An owner hauls a pool cleaner out of the water by a handle at either end, with up to 100 N at the middle of the grip. Measured from the machine's centre and the pool floor (X across, Y along the travel, Z up, in mm), the frame stands on eight screw seats of the domed lid, at (±93.8, ±28), z 181 and (±68.2, ±112), z 169.6, each a cup 6.8 mm across with a 3.3 mm hole for an ST2.9 tapping screw from below. Round them the lid's top is part of a sphere of radius 320 with its apex at z 199.5. It surrounds a cover 186 long and 182 wide at the middle, whose sides bow at a radius of 104 and then taper by 17° each, to a width of 135 at the ends. At each end a flap 38 wide swings up to z 194 and reaches out to y ±144, with a water jet below it, so the middle must stay open there. It lies in sun and chlorinated water, and 50,000 are needed a year.

Both grips and the trim beside the cover become one piece: two rails with a loop at each end. The bars lie at y 123 to 150 with their undersides at z 203.5, which clears the raised flap by about 10 mm and leaves room for a hand once the flap hangs.

ASA resists the sun. Each bar is 27 × 5.5 mm, thins to about 2.2 mm at its edge toward the cover, and spans about 110 mm. Three grooves from below leave a 2.2 mm skin on webs, so the bar has no solid core 5.5 mm thick. The webs are 3 mm thick, and 4 mm at the edges, so they can still draw faint sink lines in the skin. As a simply supported beam it sees 100 × 110 / 4 / 76 mm³ = 36 MPa. The opening alone would leave the bar's upper and lower edges toward the cover sharp, just where the fingers curl round it; both are rounded by 1 mm along the middle 94 mm of the grip, for which the 2.2 mm has room. The rounds run out just before the opening's corners, and the mould parts between them.

The rails are hollow from below, with bosses standing in the lid's cups. The frame levers on the inner seats, so the outer two screws share 100 × 108.5 / 84 = 129 N; their pilot holes are deep enough for longer screws. Everything is cored along Z, so the mould needs no slides.

The part in CadQuery (millimetres):

```python
"""Handle frame."""

from math import copysign, cos, hypot, radians, sin, sqrt, tan
import cadquery as cq

THIN_WALL = 2
DRAFT = 1
LEAST_DRAFT = 0.6
SMALL_PILOT = 2.3
SMALL_BOSS = 6.5
RIM_R, SEAM_Z = 189, 102
CROWN_R, CROWN_Z = 320, 199.5  # the lid's dome: radius and apex; the frame's underside follows it
COVER_PLAN = (91, 104, 17)  # half width, radius of the waist, taper toward the ends; the frame follows it
DECK_Z = 151
RAIL_IN, RAIL_OUT, RAIL_Z, RAIL_BEVEL = 0.6, 10.5, 193, (5, 7)
HANDLE_Z, HANDLE_BAR, HANDLE_BACK, HANDLE_FRONT = 209, 5.5, 123, 150
HANDLE_RISE, HANDLE_CORNER, HANDLE_INSIDE_R, HANDLE_EDGE_R, HANDLE_INNER_EDGE_R = (106, 130), (20, 18), 8.5, 2.2, 1.5
NOSE_Z, NOSE_MID, NOSE_FOOT = 198, (144, 178), (122, 165.5)
BAR_GROOVES, BAR_GROOVE_W, BAR_GROOVE_PITCH = 3, 4, 7.3
GRIP_EDGE_R, GRIP_EDGE_HALF, GRIP_EDGE_END_R = 1, 54, 10  # rounds the bars' edges toward the cover; half length and curve of the run-out
FRAME_SCREW_OUT, FRAME_SCREWS = 6.4, ((28, 3.2), (112, 1.8))  # place along Y, and the seat's depth in the lid


def slope(angle):
    return tan(radians(angle))


def four(x, y):
    return [(x, y), (-x, y), (-x, -y), (x, -y)]


def post(d, tip, root, draft=DRAFT):
    """A drafted boss along Z, d across at its tip."""
    return cq.Solid.makeCone(d / 2, d / 2 + (root - tip) * slope(draft), root - tip, cq.Vector(0, 0, tip))


def pilot(d, mouth, end, draft=LEAST_DRAFT):
    """A cored hole, d across a little way in, with a lead-in at its mouth."""
    lead = mouth + 0.3
    points = [(0, mouth), (d / 2 + 0.3, mouth), (d / 2, lead), (d / 2 - (end - lead) * slope(draft), end), (0, end)]
    return cq.Workplane("XZ").polyline(points).close().revolve(360, (0, 0, 0), (0, 1, 0))


def drafted(outline, tip, root, draft=DRAFT):
    """The solid between outline(0) at height tip and the same, grown by the draft, at height root."""
    ends = sorted([(tip, 0), (root, abs(root - tip) * slope(draft))])
    return cq.Solid.makeLoft([outline(grow).translate(cq.Vector(0, 0, z)) for z, grow in ends], True)


def pad(x, y, tip, root, draft=DRAFT):
    """A drafted rib, block or pocket, x by y at its tip."""
    return drafted(lambda grow: cq.Workplane("XY").rect(x + 2 * grow, y + 2 * grow).val(), tip, root, draft)


def half_width(y, out):
    """Half the width at y of the outline that lies out beyond the plan."""
    waist, radius, taper = COVER_PLAN
    r, a = radius + out, radians(taper)
    return waist - radius + (sqrt(r * r - y * y) if abs(y) < r * sin(a) else r / cos(a) - abs(y) * tan(a))


def barrel(out, half, corner=0):
    bend = (COVER_PLAN[1] + out) * sin(radians(COVER_PLAN[2]))
    end, knee, waist = [half_width(y, out) for y in (half, bend, 0)]
    outline = (
        cq.Workplane("XY")
        .moveTo(end, -half)
        .lineTo(knee, -bend)
        .threePointArc((waist, 0), (knee, bend))
        .lineTo(end, half)
        .lineTo(-end, half)
        .lineTo(-knee, bend)
        .threePointArc((-waist, 0), (-knee, -bend))
        .lineTo(-end, -half)
        .close()
        .val()
    )
    if corner > 0:
        face = cq.Face.makeFromWires(outline)
        outline = face.fillet2D(corner, [v for v in face.Vertices() if abs(v.Center().y) > half - 0.01]).outerWire()
    return outline


def cap_z(radius, apex, r):
    return apex - radius + sqrt(radius**2 - r**2)


def cap(radius, apex, reach, foot):
    """A spherical cap on a cylinder."""
    ball = cq.Workplane(cq.Plane((0, 0, apex - radius), (0, 0, -1), (0, 1, 0))).sphere(radius)
    return cq.Workplane("XY", origin=(0, 0, foot)).circle(reach).extrude(apex + 1 - foot).intersect(ball)


def frame_seats():
    """Where the handle frame's bosses stand on the lid."""
    seats = [(half_width(y, FRAME_SCREW_OUT), y, depth) for y, depth in FRAME_SCREWS]
    return [(*at, round(cap_z(CROWN_R, CROWN_Z, hypot(x, y)) - depth, 1)) for x, y, depth in seats for at in four(x, y)]


def frame_section(y, inset):
    """The outline across the frame at y: bevelled along the rails, round over the handles."""
    t = min(max((abs(y) - HANDLE_RISE[0]) / (HANDLE_RISE[1] - HANDLE_RISE[0]), 0), 1)
    t = t * t * (3 - 2 * t)
    mix = lambda a, b: a + (b - a) * t
    top, wide, high, full = mix(RAIL_Z, HANDLE_Z), mix(RAIL_BEVEL[0], HANDLE_CORNER[0]), mix(RAIL_BEVEL[1], HANDLE_CORNER[1]), mix(0.06, 0.55)
    side = lambda z: half_width(y, RAIL_OUT) - inset + (RAIL_Z - RAIL_BEVEL[1] - z) * slope(DRAFT)
    foot, knee = DECK_Z - inset, top - high - 0.4 * inset
    crest = side(knee) - wide + 0.6 * inset
    top -= inset
    curve = [(side(knee), knee), (side(knee + full * high), knee + full * (top - knee)), (crest + full * wide, top), (crest, top)]
    right, left = [cq.Vector(x, y, z) for x, z in curve], [cq.Vector(-x, y, z) for x, z in curve[::-1]]
    a, b = cq.Vector(side(foot), y, foot), cq.Vector(-side(foot), y, foot)
    return cq.Wire.assembleEdges(
        [
            cq.Edge.makeLine(a, right[0]),
            cq.Edge.makeBezier(right),
            cq.Edge.makeLine(right[-1], left[0]),
            cq.Edge.makeBezier(left),
            cq.Edge.makeLine(left[-1], b),
            cq.Edge.makeLine(b, a),
        ]
    )


def frame_form(inset):
    return cq.Solid.makeLoft([frame_section(y, inset) for y in range(-HANDLE_FRONT - 6, HANDLE_FRONT + 7, 6)])


def frame_side():
    """The frame seen from the side: each handle's nose curls back under its bar."""
    outline = cq.Workplane("YZ")
    for side in (1, -1):
        nose, foot = (side * HANDLE_FRONT, NOSE_Z), (side * NOSE_FOOT[0], NOSE_FOOT[1])
        top = (side * (HANDLE_FRONT - 1), HANDLE_Z + 5)
        outline = (
            outline.moveTo(*top)
            .spline([nose, (side * NOSE_MID[0], NOSE_MID[1]), foot], tangents=[(side * 0.12, -1), (-side, -0.05)], includeCurrent=True)
            .lineTo(side * (NOSE_FOOT[0] - 20), NOSE_FOOT[1] - 8)
            .lineTo(0, NOSE_FOOT[1] - 8)
            .moveTo(*top)
            .lineTo(0, HANDLE_Z + 5)
        )
    return outline.wire()


def frame_tunnel():
    """The room between the rails and under the bars."""
    tunnel = drafted(lambda more: barrel(RAIL_IN + more - 0.15, HANDLE_FRONT + 10), HANDLE_Z - HANDLE_BAR, DECK_Z - 5, LEAST_DRAFT)
    return cq.Workplane(obj=tunnel).faces(">Z").edges().filter(lambda e: abs(e.Center().x) > 1).fillet(HANDLE_INSIDE_R)


def frame_opening():
    """The opening between the two bars, above the rails."""
    return drafted(lambda more: barrel(RAIL_IN - 1.6 + more, HANDLE_BACK + more - 0.5, HANDLE_INSIDE_R), RAIL_Z, HANDLE_Z + 1, 2)


def grip_edges():
    """What is cut from the bars' upper and lower edges toward the cover, to round them for the fingers; it runs out before the corners."""
    back, under, far = HANDLE_BACK - 0.15, HANDLE_Z - HANDLE_BAR - 0.02, HANDLE_BACK + 3  # 0.02 clear of the bar's faces
    lip_y, lip_z = back + 0.07, under + 2.07
    half = [(far, under - 1), (far, under), (back, under), (lip_y, lip_z), (far, lip_z + (far - lip_y) * slope(50))]  # the bar's top rises at 40 degrees here
    run_out = (
        cq.Workplane("XY", origin=(0, 0, RAIL_Z))
        .rect(2 * GRIP_EDGE_HALF, 2 * (HANDLE_BACK + 1.4))
        .extrude(HANDLE_Z + 5 - RAIL_Z)
        .edges("|Z")
        .fillet(GRIP_EDGE_END_R)
    )
    return (
        cq.Workplane("YZ", origin=(-RIM_R, 0, 0))
        .polyline(half + [(-y, z) for y, z in half[::-1]])
        .close()
        .extrude(2 * RIM_R)
        .edges("|X")
        .filter(lambda e: abs(e.Center().y) < HANDLE_BACK)
        .fillet(GRIP_EDGE_R)
        .intersect(run_out)
    )


def make_handle_frame():
    seats = frame_seats()
    bosses = [post(SMALL_BOSS - 0.3, z, HANDLE_Z, LEAST_DRAFT).translate(cq.Vector(x, y, 0)) for x, y, z in seats]
    ties = [pad(4, 4, DECK_Z, HANDLE_Z, LEAST_DRAFT).translate(cq.Vector(x - copysign(3, x), y, 0)) for x, y, _ in seats]
    core = frame_form(THIN_WALL + 0.2)

    # rails and legs are cored from below, which leaves a slot under each nose
    hollow = (
        cq.Workplane(obj=core)
        .intersect(cq.Workplane(obj=drafted(lambda grow: barrel(RAIL_OUT - THIN_WALL - 0.6 + grow, HANDLE_FRONT - 5.5 + grow), HANDLE_Z, DECK_Z, LEAST_DRAFT)))
        .cut(cq.Workplane(obj=drafted(lambda grow: barrel(RAIL_IN + THIN_WALL + grow, HANDLE_FRONT + 10), DECK_Z - 5, HANDLE_Z + 5, LEAST_DRAFT)))
    )

    # each bar is cored from below
    groove = pad(RIM_R, BAR_GROOVE_W, HANDLE_Z, RAIL_Z, 2)
    places = [side * (HANDLE_BACK + HANDLE_FRONT) / 2 + (i - (BAR_GROOVES - 1) / 2) * BAR_GROOVE_PITCH for side in (1, -1) for i in range(BAR_GROOVES)]
    grooves = (
        cq.Workplane(obj=cq.Compound.makeCompound([groove.translate(cq.Vector(0, y, 0)) for y in places]))
        .intersect(cq.Workplane(obj=drafted(lambda grow: barrel(grow - 2, HANDLE_FRONT), HANDLE_Z, RAIL_Z, 2)))
        .intersect(cq.Workplane(obj=core))
    )

    def at_nose(e):
        return min(abs(e.startPoint().y), abs(e.endPoint().y)) > NOSE_FOOT[0] - 0.5

    def at_end(e):
        mid = e.positionAt(0.5)
        return abs(mid.y) > NOSE_FOOT[0] + 0.5 and (abs(mid.x) > 1 or mid.z > NOSE_Z) and at_nose(e)

    tunnel = frame_tunnel()

    def at_tunnel(e):
        return at_nose(e) and cq.Vertex.makeVertex(*e.positionAt(0.5).toTuple()).distance(tunnel.val()) < 0.01

    frame = cq.Workplane(obj=frame_form(0)).intersect(frame_side().extrude(120, both=True))
    frame = frame.edges().filter(at_end).fillet(HANDLE_EDGE_R)
    frame = frame.cut(tunnel)
    frame = frame.edges().filter(at_tunnel).fillet(HANDLE_INNER_EDGE_R)
    frame = (
        frame.cut(cq.Workplane(obj=frame_opening()))
        .cut(grip_edges())
        .cut(cq.Workplane(obj=hollow.val().cut(*bosses, *ties)))
        .cut(grooves)
        .cut(cq.Workplane(obj=cap(CROWN_R, CROWN_Z + 0.1, RIM_R, SEAM_Z).val().cut(*bosses)))
    )
    for x, y, z in seats:
        frame = frame.cut(pilot(SMALL_PILOT, z, RAIL_Z - 4).translate((x, y, 0)))
    return frame


result = make_handle_frame()
```
